We need the piece that carries a motor's magnet ring on its shaft, in the joint drive of a wearable lifting aid. Measure along the shaft from the end face of its 6 × 15 × 5 ball bearing.

- Shaft: 5.02 mm in diameter from 0 to 15.3 mm, with a 2 × 2 × 6 key centred at 3.4 mm and standing 0.8 mm proud.
- Magnet ring: 33 mm bore, 41.8 mm outside, lying from 3.3 to 17.3 mm. Its air gap is only 0.6 mm, so it must run true.
- Bearing: the turning inner ring ends at 8.9 mm diameter; the fixed outer ring begins at 9.1 mm.
- A fixed boss of 17 mm diameter reaches in from the far end as far as 15.3 mm.
- Between bearing and ring, the windings leave 45 mm clear.

Torque is up to 1.4 N m either way, at 4,000 rpm. We build 800 a year.

The ring must sit true over a bearing boss that reaches inside it, so the hub is a cup. I turn it from 7075, which keeps the rotor light and is strong enough at the key.

The sleeve is 32.96 mm outside, leaving 0.02 mm all round for adhesive. A 35 mm flange, 1 mm thick, stops the ring at 3.3 mm. The cup's 29.4 mm inside clears the 17 mm boss by 6.2 mm.

A 4.5 mm web joins the sleeve to a bore 6.8 mm long, pressed on the shaft by 0.02 mm. The broached keyway takes the torque: 1.4 N m at 2.5 mm radius is 560 N. On 0.8 mm of height and the key's 4 mm of straight flank that is 175 MPa, well within 7075.

The nose that meets the bearing is 8.6 mm across, so it touches only the inner ring. Behind it the hub steps out to 10.4 mm, 0.6 mm short of the bearing's face.

The part in build123d (millimetres):

```python
"""Rotor hub. The bearing's end face lies at Z = 9.3; distances along the shaft run from there toward -Z."""

import cmath
import math
from build123d import *

MOTOR_BORE = 33
STACK_Z = -6
STACK = 10
MOTOR_TOP = 9.3
HUB_SEAT = 5
HUB_KEY = (2, 6, 1.2, 5.9)
ACROSS = Plane((0, 0, 0), (1, 0, 0), (0, -1, 0))  # sketches in X and Z
CUT = Mode.SUBTRACT


def course(corners, closed=False):
    """Straights and arcs through corners (x, y, radius), each as (start, end, angle turned)."""
    spots, arcs = [complex(c[0], c[1]) for c in corners], []
    for k, (corner, spot) in enumerate(zip(corners, spots)):
        if len(corner) < 3:
            arcs.append((spot, spot, 0))
            continue
        come, go = spot - spots[k - 1], spots[(k + 1) % len(spots)] - spot
        turn = cmath.phase(go / come)
        back = corner[2] * math.tan(abs(turn) / 2)
        arcs.append((spot - back * come / abs(come), spot + back * go / abs(go), turn))
    return joined(arcs, closed)


def joined(arcs, closed):
    runs = []
    for arc, after in zip(arcs, arcs[1:] + arcs[:closed]):
        runs += [arc, (arc[1], after[0], 0)]
    return [run for run in runs if abs(run[1] - run[0]) > 1e-6]


def enclosed(runs):
    with BuildSketch() as sketch:
        with BuildLine():
            for start, end, turn in runs:
                middle = (start + end) / 2 - 0.5j * (end - start) * math.tan(turn / 4)
                spots = [(p.real, p.imag) for p in (start, middle, end)]
                ThreePointArc(*spots) if turn else Line(spots[0], spots[2])
        make_face()
    return sketch.sketch


def outline(*corners):
    return enclosed(course(corners, True))


def rectangle(x0, x1, y0, y1, r=0):
    return outline(*[(x, y, r) if r else (x, y) for x, y in ((x0, y0), (x1, y0), (x1, y1), (x0, y1))])


def layer(sketch, z0, z1, mode=Mode.ADD, on=Plane.XY):
    """Extrudes a sketch between two heights above a plane."""
    extrude(on.offset(z0).location * sketch, amount=z1 - z0, dir=on.z_dir, mode=mode)


def revolved(profile):
    """A body of revolution about Z from corners (r, z, radius)."""
    with BuildPart() as body:
        revolve(ACROSS.location * outline(*profile), Axis.Z)
    return body.part


HUB_PROFILE = [(14.7, STACK_Z - 2), (MOTOR_BORE / 2 - 0.32, STACK_Z - 2), (MOTOR_BORE / 2 - 0.02, STACK_Z - 1.7), (MOTOR_BORE / 2 - 0.02, STACK_Z + STACK + 2), (17.5, STACK_Z + STACK + 2), (17.5, 7), (5.2, 7), (5.2, MOTOR_TOP - 0.6), (4.3, MOTOR_TOP - 0.6), (4.3, MOTOR_TOP),
               (HUB_SEAT / 2 + 0.2, MOTOR_TOP), (HUB_SEAT / 2, MOTOR_TOP - 0.2), (HUB_SEAT / 2, 2.5), (14.7, 2.5)]


def keyway(bore_d, key, z0, z1):
    width, _, depth, _ = key
    layer(rectangle(0, bore_d / 2 + width - depth + 0.2, -width / 2, width / 2), z0, z1, CUT)


with BuildPart() as hub:
    add(revolved(HUB_PROFILE))
    keyway(HUB_SEAT, HUB_KEY, HUB_PROFILE[-1][1], MOTOR_TOP)

result = hub.part
```
